- Carries one hinge pin of a hand-opened lid on a laboratory instrument.
- Datum: the pin's axis; y rearward, z up.
- Pin: 3 mm, grooved, 16 long. It is held in the block and sticks out 7 mm to one side, where the lid's cheeks turn on it, 0.4 mm from the block.
- Housing: a level ledge at z -9.5 begins at y -3.5. From its front edge, which is rounded to 1.5 mm, a wall falls, leaning forward 7° toward its foot.
- One 3 mm thread-forming screw comes through the wall from behind at z -16.2 and reaches y -10.8.
- With the lid open, its rear edge comes to rest on the block at y 0.4, z -7.5. With the lid shut, its flat underside lies at z 3.5.
- Load: a careless pull of 20 N forward on the pin; dozens of openings a day.
- Wiped with dilute bleach.
- 3,000 a year.

A small bracket with a tight pin and a self-cut thread suits glass-filled nylon, moulded. The block is 9 mm wide. It sits on the ledge and runs 22 mm down the wall, so the ledge stops it from turning and one screw is enough.

A 20 N pull at the pin tips it about its lower edge, 31.5 mm below the pin and 15.3 mm below the screw: 20 x 31.5 / 15.3 = 41 N in the screw. The pull also acts beside the block, at worst at the pin's end, and twists it about its far side, 16 mm from that end and 4.5 mm from the screw: 20 x 16 / 4.5 = 71 N. This is the larger load, and about 6.5 mm of thread takes it. The 2.5 mm pilot hole runs right through, and the screw ends 1.2 mm short of the front face.

The back slopes from the eye to the ledge at the angle at which the open lid's edge arrives. The edge bears there instead of loading the pin.

Pockets 3 mm deep from both sides leave a 3 mm web and avoid a thick lump between pin and screw. Below the screw a solid block would be about 6.5 mm thick, and would sink or hold voids. A second pair of pockets there, 3 mm deep, 2.5 mm wide and from z -20 to -25, midway between front and wall, leaves no spot thicker than about 4.5 mm. The pin's seat is moulded at 2.6 mm and drilled to 3 mm, so that the grooves grip evenly.

The part in CadQuery (millimetres):

```python
"""Hinge block. Origin: on the pin's axis, midway across the block. The solid is built with x rearward, y up and z along the pin."""

from math import acos, atan, cos, degrees, hypot, radians, sin, tan
import cadquery as cq

RIGHT = (1, 0, 0)
SIDES = (-1, 1)
LEAD_IN = 0.3
TOP = 140
DRAFT = 1.5
SEAM = 2
LEDGE_Y, LEDGE_Z, WALL_LEAN = -11, 124, 7
COVER_T = 3
COVER_REAR = -0.8
PIVOT_Y, PIVOT_Z, SEAM_CHAMFER = -7.5, 133.5, 1.5
STOP = (SEAM - SEAM_CHAMFER * tan(radians(DRAFT)) - PIVOT_Y, TOP - SEAM_CHAMFER - PIVOT_Z)  # the open cover leans on this edge, about 10 degrees past its balance
COVER_OPEN = round(90 + degrees(acos((TOP - PIVOT_Z) / hypot(*STOP)) - atan(STOP[1] / STOP[0])), 1)
TAIL = (COVER_REAR - PIVOT_Y, TOP - COVER_T - PIVOT_Z)  # and this edge of it bears on the hinge blocks, which spares the pins
HINGE_W = 9
HINGE_EYE_R = 3.2
HINGE_FRONT, HINGE_KNEE, HINGE_LOW, HINGE_TOE = -19.5, 113, 102, 2
HINGE_SCREW_Z = 117.3
HINGE_PILOT_D = 2.5
PIN_D = 3


def slope(angle):
    return tan(radians(angle))


def wall_y(z, depth=0):
    """Where the face of the housing's wall lies at height z, or a plane that deep under it."""
    return LEDGE_Y + depth / cos(radians(WALL_LEAN)) - (LEDGE_Z - z) * slope(WALL_LEAN)


def hinge_side():
    """The hinge block seen along its pin, which is the origin. Its back leans to meet the open cover's rear edge."""
    at = lambda y, z: (y - PIVOT_Y, z - PIVOT_Z)
    eye = lambda turn: (HINGE_EYE_R * sin(radians(turn)), HINGE_EYE_R * cos(radians(turn)))
    back, brow = COVER_OPEN + degrees(atan(TAIL[0] / TAIL[1]) - acos(HINGE_EYE_R / hypot(*TAIL))), -50
    heel = (eye(back)[0] + (LEDGE_Z - PIVOT_Z - eye(back)[1]) * slope(back - 90), LEDGE_Z - PIVOT_Z)
    shoulder = (HINGE_FRONT - PIVOT_Y, eye(brow)[1] - (eye(brow)[0] - HINGE_FRONT + PIVOT_Y) * slope(-brow))
    side = (
        cq.Workplane("XY")
        .moveTo(*eye(brow))
        .threePointArc(eye(0), eye(back))
        .lineTo(*heel)
        .lineTo(*at(LEDGE_Y, LEDGE_Z))
        .lineTo(*at(wall_y(HINGE_LOW), HINGE_LOW))
        .lineTo(*at(wall_y(HINGE_LOW) - HINGE_TOE, HINGE_LOW))
        .lineTo(*at(HINGE_FRONT, HINGE_KNEE))
        .lineTo(*shoulder)
        .close()
    )
    ledge = side.vertices(cq.selectors.NearestToPointSelector((*at(LEDGE_Y, LEDGE_Z), 0)))
    side = cq.Workplane(obj=side.val().fillet2D(1.3, ledge.vals()))
    return side.val().fillet2D(2, side.vertices("<X").vals())


HINGE_PILOT = (HINGE_FRONT - PIVOT_Y, HINGE_SCREW_Z - PIVOT_Z, 0)


def hinge_moulding():
    middle = hinge_side()
    end = middle.offset2D(-HINGE_W / 2 * slope(0.6), "intersection")[0].moved(cq.Location((0, 0, -HINGE_W / 2)))
    block = cq.Workplane(obj=cq.Solid.makeLoft([middle, end], True))
    block = block.mirror("XY", union=True)  # the other half
    for side in SIDES:  # cored from both sides, above the screw and below it
        cores = (
            cq.Workplane("XY", origin=(0, 0, side * HINGE_W / 2))
            .moveTo(-5.8, -7.4)
            .slot2D(7 + 3.4, 3.4, 48)
            .moveTo(-8.2, -22.5)  # midway between front and wall
            .slot2D(2.5 + 2.5, 2.5, 96)
            .extrude(-side * 3)
        )
        lead_in = cq.Solid.makeCone(
            PIN_D / 2 + LEAD_IN, PIN_D / 2 - 0.1, LEAD_IN + 0.1,
            cq.Vector(0, 0, side * HINGE_W / 2), cq.Vector(0, 0, -side),
        )
        block = block.cut(cores).cut(cq.Workplane(obj=lead_in))
    pilot = cq.Solid.makeCylinder(HINGE_PILOT_D / 2, -HINGE_PILOT[0], cq.Vector(*HINGE_PILOT), cq.Vector(*RIGHT))
    return block.cut(cq.Workplane(obj=pilot))


pin = cq.Workplane("XY").circle(PIN_D / 2).extrude(HINGE_W / 2, both=True)

result = hinge_moulding().cut(pin)
```
